Three floats set the planting depth of a six-row transplanter, and one cross shaft has to swing their arms together by about 6° either way. From the machine's middle, it runs in four plain bushes, 12 mm long with 20.2 mm bore, at 330 and 790 mm on each side. The float arms' hubs have their 6 mm pin holes at −600, 0 and +600 mm, and the drive lever's hub has its own at −730 mm, all fore and aft; the hubs are 30 mm outside with 20.2 mm bore, and must turn with the shaft. An actuator can put up to 225 N m into the lever, with 2,600 N at −685.5 mm, 1,755 N of it fore and aft; in work each float asks for about 20 N m. The shaft must go in from the side, stay put endwise and survive wet mud. Build quantity: 2,000 a year.

Since the shaft is pushed in through bushes and hubs, it has to be one plain diameter: 20 mm bright bar of 42CrMo4, quenched and tempered, sawn to 1,614 mm. Four 6 mm cross holes take pins through the hubs. They all point the same way, so the three floats stand at the same height.

The worst section is a pin hole near the lever. At the actuator's full 225 N m it sees about 225,000 / 1,170 mm³ = 192 MPa in shear. The actuator's force also bends the shaft between the bushes at −790 and −330 mm: at the −600 mm hole its fore-and-aft part gives 1,755 N × 104.5 / 460 × 270 mm = 108 N m, or 108,000 / 385 mm³ = 280 MPa at the hole's mouths. Together that is √(280² + 3 × 192²) = 435 MPa, and cold-drawn C45 of this size yields at about 410 MPa: a shaft of it could take a set when a float jams. So the steel is 42CrMo4, bought quenched and tempered, which yields at about 750 MPa, 1.7 times the 435. Twist remains a weak point, which no steel mends: from the first float to the last the shaft winds up by about 1.6° in work.

Two 5 mm holes, 799 mm from the middle, take pins just outside the end bushes; they hold the shaft endwise with about 0.5 mm of play at each end. White paint keeps rust off outside the bushes; it must be thin, to pass the 20.2 mm bores. In the four bushes it would rub off, so the shaft's seats there stay bare and are greased: each is masked over 14 mm before painting, which covers the 12 mm bush and the end play.

The model, in CadQuery:

```python
"""Depth shaft."""

import cadquery as cq

SIDES = (-1, 1)  # left, right

ROW = 300
CASES_Y = (-2 * ROW, 0, 2 * ROW)
UPRIGHT_Y = 732
BRACKETS_Y = (-790, -330, 330, 790)
DEPTH_BUSH = 12
DEPTH_LEVER_Y = 17 - UPRIGHT_Y


def across(d, size, zs):
    """A cross hole through a round of that size."""
    return cq.Workplane("YZ").pushPoints([(0, z) for z in zs]).circle(d / 2).extrude(size, both=True)


# Bar bought quenched and tempered; its seats in the four bushes are masked over 14 mm each, and greased instead of painted
def make_depth_shaft():
    """It lies along z from its left end, so the machine's middle is at z = 807; x points to the rear."""
    half, keeper = BRACKETS_Y[-1] + 17, BRACKETS_Y[-1] + DEPTH_BUSH / 2 + 3
    return (
        cq.Workplane("XY")
        .circle(20 / 2)
        .extrude(2 * half)
        .cut(across(6, 20, [half + y for y in (*CASES_Y, DEPTH_LEVER_Y - 15)]))
        .cut(across(5, 20, [half + s * keeper for s in SIDES]))
    )


result = make_depth_shaft()
```
